Cooling water for a grinding wheel comes down a spindle's 10 mm bore, up to 10 L/min, and has to be spread evenly outward to the wheel's rim at up to 4,000 rpm. The part seats against the flat underside of the wheel's mount, which has a centring recess of 80.00, 3 deep, and three M5 threads on a 120 circle; within a diameter of 59, four screw heads end 1 above that underside. The mount's rim begins at diameter 176, the wafer passes 20 below the underside when the wheel is worn, the spray around it carries grinding grit, and the yearly need is 60.

Rotation does the pumping, so the part is a plain disc with channels in its upper face, which the mount closes. Three grooves, 8 wide and 3 deep, cross the whole disc and give six outlets. Together they offer 6 x 8 x 3 = 144 mm², against 79 mm² in the spindle's bore, so they don't throttle the flow.

The disc is 160 across and 6 thick. It releases the water inside the mount's rim, and with its screw heads it reaches 11 down, clear of the wafer. A collar of 79.98 centres it. At about 0.9 kg, an offset of 0.01 mm makes only 9 g mm of unbalance. The collar is 2.5 high in a recess of 3, so the disc seats on its face, and its bore of 64 clears the screw heads. The grooves cut through it to let the water out.

The three screws stand midway between outlets, which keeps the disc symmetrical. It is turned from 304 bar, then milled; wet grit rules out a coated steel.

The part in CadQuery (millimetres):

```python
"""Water slinger. The mount's underside is z = 25; z = 0 is the working face of a new wheel."""

import cadquery as cq

SLINGER_PILOT, SLINGER_CHANNEL, SLINGER_ANGLES = 80, (8, 5.5), (0, 60, 120)

# disc with clearance holes for three M5 screws
disc = (
    cq.Workplane("XY", origin=(0, 0, 19))
    .circle(160 / 2)
    .polarArray(120 / 2, 30, 360, 3)
    .circle(5.5 / 2)
    .extrude(6)
)

# centres it in the mount
sleeve = (
    cq.Workplane("XY", origin=(0, 0, 25))
    .circle((SLINGER_PILOT - 0.02) / 2)
    .circle(64 / 2)
    .extrude(2.5)
)

result = disc.union(sleeve)

channel = cq.Workplane("XY", origin=(0, 0, 27.5 - SLINGER_CHANNEL[1])).box(
    180, SLINGER_CHANNEL[0], SLINGER_CHANNEL[1] + 0.5, centered=(True, True, False)
)
for angle in SLINGER_ANGLES:
    result = result.cut(channel.rotate((0, 0, 0), (0, 0, 1), angle))
```
